Needed: 30 a year, for the joint where a robot's forearm turns about its own length. The part carries the shaft seal and closes the gap round the reducer.

- Datum: front face of the elbow casting, on the joint's axis.
- Elbow face: an octagon 140 mm wide and 136 mm high, with corners cut by 26 mm and the top then milled 2 mm lower for a lid; four M5 threads at ±48.8, ±48.8 mm.
- Reducer flange: 118 mm diameter, 12 mm thick, on that face and centred on the axis. Its fixed case goes on to 20 mm.
- Turning output: 70 mm diameter, to 39 mm. It runs in a 70 x 90 x 10 lip seal.
- The turning forearm begins at 37 mm.
- A gauge with 3 mm pins lines up elbow and forearm on their sides, at the height of the axis: one pin at 27 mm, in this part, and one at 45 mm, in the forearm.
- Coolant splashes, IP65. The forearm's load goes through the reducer, not through this part.

With no joint load to carry, the ring only has to hold the seal true to the output. It takes its centre from the reducer: a 118.04 mm bore fits over the 118 mm flange. That bore is 22 mm deep and clears the case by 2 mm.

The ring is 35 mm long, which leaves 2 mm to the turning forearm. From the front, a 90 mm seat takes the 10 mm seal. Between seat and rear bore stands a 3 mm land with an 82 mm hole, against which the seal is pressed. Where the rear face meets the elbow, liquid sealant keeps the coolant out.

Outside, it continues the elbow's octagon, but stands 2 mm proud of the milled top. The four M5 screws sit in its corners, where there is metal outside the large bore, with heads sunk 15 mm. A reamed 3 mm hole in the side takes the gauge's pin. M5 screws in 5.5 mm holes alone would let the ring shift 0.25 mm at a radius of 69 mm, which is 0.2° either way, and the encoder's zero would shift with it. So a 3 x 10 mm dowel in the elbow's face fixes the ring's angle. It enters a slot in the rear face, 3 mm wide and 6 mm deep, 65 mm from the axis on the gauge's side. The slot is milled to slide on the dowel with at most 0.02 mm of play, which leaves 0.01° either way. It is 4 mm long toward the axis, because a round hole would compete with the bore for the ring's centre. The elbow's designer is asked for a reamed 3 mm hole opposite, 6 mm deep, into which the dowel is pressed.

6061 plate is milled from both faces and drilled from the side, then painted outside, with the bores, the reamed hole and the rear face masked. Thirty a year would not repay a casting pattern for so simple a shape.

The model, in build123d:

```python
"""J4 ring. X runs along the joint's axis toward the forearm; the elbow's front face lies at x = 250."""

import math
from collections import namedtuple
from build123d import *

CLEAR = {3: 3.4, 4: 4.5, 5: 5.5, 6: 6.6, 8: 9, 10: 11, 12: 13.5, 16: 17.5}
HEAD = {3: 5.5, 4: 7, 5: 8.5, 6: 10, 8: 13, 10: 16, 12: 18}  # ISO 4762
FIT = 0.04  # play on the reducer's flange, added to the bore
LEAD_IN = 0.8
DRAFT = math.tan(math.radians(1.2))
ZERO_HOLE = (3, 4)  # reamed, on both links of each joint; a gauge with two pins lines them up to set the encoder
Reducer = namedtuple("Reducer", "out_d pilot_d flange_d case_from flange_from flange_to length case_pcd case_n case_m out_pcd out_n out_m")
J4_GEAR = Reducer(70, 96, 118, 19, 27, 39, 57, 108, 8, 4, 56, 6, 5)
ELBOW_HALF_W, ELBOW_HALF_H, OCTAGON = 70, 68, 26
ELBOW_FRONT = 250
CORNER_R = 69  # screws in the corners of the octagon
RING_FRONT = 285
J4_FACE = 289
J4_SEAL = (70, 90, 10)
DOWEL_AT, DOWEL_SLOT = (-65, 0), (3, 4, 6)  # width, length toward the axis, depth; it slides on a dowel in the elbow, with 0.02 play at most


def sin(angle):
    return math.sin(math.radians(angle))


def cos(angle):
    return math.cos(math.radians(angle))


def point(axis, level, u, v):
    """The point at this level along an axis; u and v are the two other coordinates in the order X, Y, Z."""
    return {"X": (level, u, v), "Y": (u, level, v), "Z": (u, v, level)}[axis]


def spot(face, level, at=(0, 0)):
    """A place on a face that looks along "+X" to "-Z", with its z pointing out of it."""
    normal = point(face[1], 1 if face[0] == "+" else -1, 0, 0)
    return Plane(point(face[1], level, *at), x_dir=point(face[1], 0, 1, 0), z_dir=normal).location


def spots(face, level, points):
    return [spot(face, level, p) for p in points]


def ring(pcd, count, at=(0, 0), start=None):
    start = 180 / count if start is None else start
    return [(at[0] + pcd / 2 * cos(start + 360 * k / count), at[1] + pcd / 2 * sin(start + 360 * k / count)) for k in range(count)]


def revolved(profile):
    """A solid about Z from (diameter, z) corners."""
    return Solid.revolve(Face(Wire.make_polygon([(d / 2, 0, z) for d, z in profile])), 360, Axis.Z)


def cut(*solids):
    add(list(solids), mode=Mode.SUBTRACT)


def counterbored(places, m, sunk, depth):
    cut(*[p * revolved([(0, 0), (HEAD[m] + 1, 0), (HEAD[m] + 1, -sunk), (CLEAR[m], -sunk), (CLEAR[m], -depth), (0, -depth)]) for p in places])


def seat(place, *steps):
    """A stepped bore, (diameter, depth) from the widest on, with a lead-in at its mouth."""
    profile, top = [(0, 0), (steps[0][0] + 2 * LEAD_IN, 0)], LEAD_IN
    for d, depth in steps:
        profile += [(d, -top), (d, -depth)]
        top = depth
    cut(place * revolved(profile + [(0, -top)]))


def pin_holes(places, d, depth):
    """Reamed and blind, ending in the drill's point."""
    cut(*[p * revolved([(0, 2), (d, 2), (d, -depth), (0, -depth - 0.3 * d)]) for p in places])


def zero_holes(places):
    pin_holes(places, *ZERO_HOLE)


def octagon(x, half_w, half_h, corner, z=0, draft=DRAFT):
    """An octagon across X. With a draft, top and bottom would rise toward the middle; this ring has none."""
    flat = half_w - corner
    side = [(flat, half_h), (half_w, half_h - corner), (half_w, corner - half_h), (flat, -half_h)]
    ridge = [(0, -half_h - flat * draft)] if draft else []
    half = side + ridge
    return Wire.make_polygon([(x, s * y, z + s * h) for s in (1, -1) for y, h in half])


def octagon_bar(rows, inset=0, z=0, draft=DRAFT):
    """Through rows (x, half width, half height)."""
    return Solid.make_loft([octagon(x, w - inset, h - inset, OCTAGON - 0.6 * inset, z, draft) for x, w, h in rows], ruled=True)


RING_ZERO = [spot("-Y", -ELBOW_HALF_W, (RING_FRONT - 8, 0))]

_, seal_d, seal_w = J4_SEAL
with BuildPart() as collar:
    add(octagon_bar([(x, ELBOW_HALF_W, ELBOW_HALF_H) for x in (ELBOW_FRONT, RING_FRONT)], draft=0))
    seat(spot("-X", ELBOW_FRONT), (J4_GEAR.flange_d + FIT, J4_FACE - J4_GEAR.case_from - ELBOW_FRONT + 2), (seal_d - 8, RING_FRONT - ELBOW_FRONT))
    seat(spot("+X", RING_FRONT), (seal_d, seal_w))
    counterbored(spots("+X", RING_FRONT, ring(2 * CORNER_R, 4)), 5, 15, RING_FRONT - ELBOW_FRONT)
    zero_holes(RING_ZERO)
    # The dowel sets the ring's angle; the slot leaves its centre to the bore
    width, length, depth = DOWEL_SLOT
    with BuildSketch(Plane(spot("-X", ELBOW_FRONT, DOWEL_AT))):
        SlotCenterToCenter(length - width, width)
    extrude(amount=-depth, mode=Mode.SUBTRACT)

result = collar.part
```
